Job: hold one drone motor beyond the end of its arm. Take the motor's axis as datum, with x pointing outwards.

The arm ends in a 36 mm round fitting with a slot, open at x -36 and ending at x -52.5. The slot's floor is 4 mm above the fitting's axis; its height will be cut to suit you. M3 screws come up through the floor at x -47.5 and -40, y ±9, and stand 4.5 mm proud.

The motor has a 37 mm base with four M3 threads on a 25 mm circle, at 45° to the arm. Its open-bottomed bell is 53 mm across at the foot and 58 mm higher up, with the windings inside. A lamp hangs underneath on two M3 studs, 6 mm long, at x 0, y ±12. Above them the motor's base has 6 mm vents, centred at y ±13.3, so the studs may stand 1 mm proud of a 5 mm part.

Motor and propeller weigh 160 g, pull up with 34 N and twist with 0.7 N m. They turn at 87 to 127 Hz, and the part must not ring in that range. It works in salt spray; 300 a year.

Everything here mounts on flat faces, so a plate will do: 6061-T6, laser-cut, then drilled and tapped in a jig and anodised.

Stiffness sets the thickness. At the outer screw row, thrust gives only 34 x 40 / 104 mm³ = 13 MPa in 5 mm plate. The plate should ring at about 145 Hz, still to be tested, which is above the rotor's range. At 4 mm that would fall to about 104 Hz, right inside it.

A 56 mm disc carries the motor. A 31 mm tongue, about as wide as the round fitting at that height, runs back to x -52. The corners where they meet have 8 mm radii. The arm's four screws and the lamp's studs thread straight into the plate, so there are no loose nuts. Two curved windows lie outside the motor's base, under the windings, and let air reach them.

CAD program (CadQuery, mm):

```python
"""Motor seat."""

from math import cos, radians, sin
import cadquery as cq

ROTOR_R = 396
ARM_START = 105
ARM_L = 230
CLEAR = {2: 2.4, 3: 3.4, 4: 4.5, 6: 6.6}
TIP_L = 25
TIP_BLOCK = 16
SEAT_T = 5
SEAT_D = 56
TONGUE_W = 31
SEAT_WINDOW_R, SEAT_WINDOW_W, SEAT_WINDOWS = 21.5, 6, [(-95, 80), (15, 80)]  # start and arc
TONGUE_L = ROTOR_R - ARM_START - ARM_L - TIP_L + TIP_BLOCK
TIP_SCREWS = [(x, y) for x in (13.5, 21) for y in (-9, 9)]
LAMP_POSTS = [(0, -12), (0, 12)]
MOTOR_PCD = 25


def polar(radius, angle):
    return radius * cos(radians(angle)), radius * sin(radians(angle))


SEAT_TAPS = [(ARM_START + ARM_L + x - ROTOR_R, y) for x, y in TIP_SCREWS]
MOTOR_SCREWS = [polar(MOTOR_PCD / 2, 45 + 90 * k) for k in range(4)]

tongue = (
    cq.Workplane("XY")
    .box(TONGUE_L, TONGUE_W, SEAT_T, centered=(False, True, False))
    .translate((-TONGUE_L, 0, 0))
    .edges("|Z and <X")
    .fillet(2)
)

# the neck, where the tongue meets the disc, lies between x = -30 and x = -20
seat = (
    cq.Workplane("XY")
    .circle(SEAT_D / 2)
    .extrude(SEAT_T)
    .union(tongue)
    .edges("|Z")
    .edges(cq.selectors.BoxSelector((-30, -TONGUE_W, -1), (-20, TONGUE_W, SEAT_T + 1)))
    .fillet(8)
)

inner = SEAT_WINDOW_R - SEAT_WINDOW_W / 2
outer = SEAT_WINDOW_R + SEAT_WINDOW_W / 2
for start, arc in SEAT_WINDOWS:
    window = (
        cq.Workplane("XY")
        .moveTo(*polar(outer, start))
        .threePointArc(polar(outer, start + arc / 2), polar(outer, start + arc))
        .tangentArcPoint(polar(inner, start + arc), relative=False)
        .threePointArc(polar(inner, start + arc / 2), polar(inner, start))
        .tangentArcPoint(polar(outer, start), relative=False)
        .close()
        .extrude(SEAT_T)
    )
    seat = seat.cut(window)

seat = (
    seat.pushPoints([(0, 0)])
    .circle(14 / 2)
    .cutBlind(SEAT_T)
    .pushPoints(MOTOR_SCREWS)
    .circle(CLEAR[3] / 2)
    .cutBlind(SEAT_T)
    .pushPoints(SEAT_TAPS + LAMP_POSTS)
    .circle(3 / 2)
    .cutBlind(SEAT_T)
)

result = seat
```
